Please close the rear of a feeder tray, so that no food falls off the back. The tray is folded from 1.5 mm stainless 304. Up to its lips, its rear edge lies in one plane that leans 20° rearward. In that plane, seen from behind, heights count from the floor's underside on the centre line.

- Tray section: flat for 49 mm, then rising on both sides to about 17 mm high, some 51 mm from the centre, where upright lips begin.
- Next tray: its curled lip passes over the left corner. Stay below 19 mm wherever you are more than 37 mm left of the centre.
- Rear guard: a flexible sheet, 120 mm wide, 3 mm thick and about 25 g, lies against the rear face. Two M4 screws hold it, 43 mm either side of the centre and 0.7 mm high. Its top stands about 49 mm high, and its centre of mass 20 mm above the screws.

The tray shakes at 60 Hz with 156 m/s² for five years, touches food, and is brushed and wiped. We need 600 a year.

The part has to seal the tray's end, carry a light guard and keep clear of the neighbouring tray. A flat plate does that. It is laser-cut from the tray's own material and thickness, 1.5 mm stainless 304, and joined by a continuous TIG seam that leaves no slot for crumbs.

It is 103 mm wide, to span the tray from lip to lip, and its top stands 27.7 mm above the floor's underside. The upper left corner is cut away, 15.5 mm wide and 9 mm deep, for the next tray's curl. Beside the lip the plate then stands only about 2 mm above the tray's surface, and it's the guard behind it that keeps the food in. So the tray mustn't run without its guard.

The guard's screws sit below the rising sides of the tray, so their holes don't open into the food. For them the plate reaches 5.3 mm below the floor, which leaves 3.75 mm of sheet under each 4.5 mm hole. The guard's inertia is only 0.025 kg × 156 m/s² = 4 N. It acts 20 mm above the screws and prises the guard over the plate's lower edge, 6 mm below them, so the two screws together take about 4 N × 26 / 6 = 17 N, which is still little for M4.

The lower corners are rounded to 4 mm and the upper ones to 1 mm.

CAD program (FreeCAD, mm):

```python
"""Tray end, seen from behind; z = 0 is the face on the tray.

y = 0 is the height of the guard's screws, 0.7 mm above the floor's underside.
The heights named V have their zero 206.3 mm below that underside.
"""

import FreeCAD as App
import Part
from FreeCAD import Vector

SHEET_T = 1.5
END_W = 103
END_VS = (201, 234)
END_NOTCH = (15.5, 9)
END_RS = (4, 1)
GUARD_SCREW_Y = 43
GUARD_SCREW_V = 207
M4, M5, M6, M8 = 4, 5, 6, 8
CLEARANCE = {M4: 4.5, M5: 5.5, M6: 6.6, M8: 8.5}


half, (low, high) = END_W / 2, (v - GUARD_SCREW_V for v in END_VS)
notch_x, notch_y = END_NOTCH[0] - half, high - END_NOTCH[1]

# The notch clears the curl of the next tray
top = [(half, high), (notch_x, high), (notch_x, notch_y), (-half, notch_y)]
corners = [Vector(x, y, 0) for x, y in [(-half, low), (half, low), *top]]
outline = Part.makePolygon(corners + corners[:1])
end = Part.Face(outline).extrude(Vector(0, 0, SHEET_T))

# Round the upright edges: the bottom corners, then the top ones
upright = [e for e in end.Edges if abs(e.CenterOfMass.z - SHEET_T / 2) < 0.01]
end = end.makeFillet(END_RS[0], [e for e in upright if e.CenterOfMass.y < low + 0.01])
upright = [e for e in end.Edges if abs(e.CenterOfMass.z - SHEET_T / 2) < 0.01]
end = end.makeFillet(END_RS[1], [e for e in upright if e.CenterOfMass.y > notch_y - 0.01])

for x in (-GUARD_SCREW_Y, GUARD_SCREW_Y):
    end = end.cut(Part.makeCylinder(CLEARANCE[M4] / 2, SHEET_T + 2, Vector(x, 0, -1)))

result = end
Part.show(result)
```
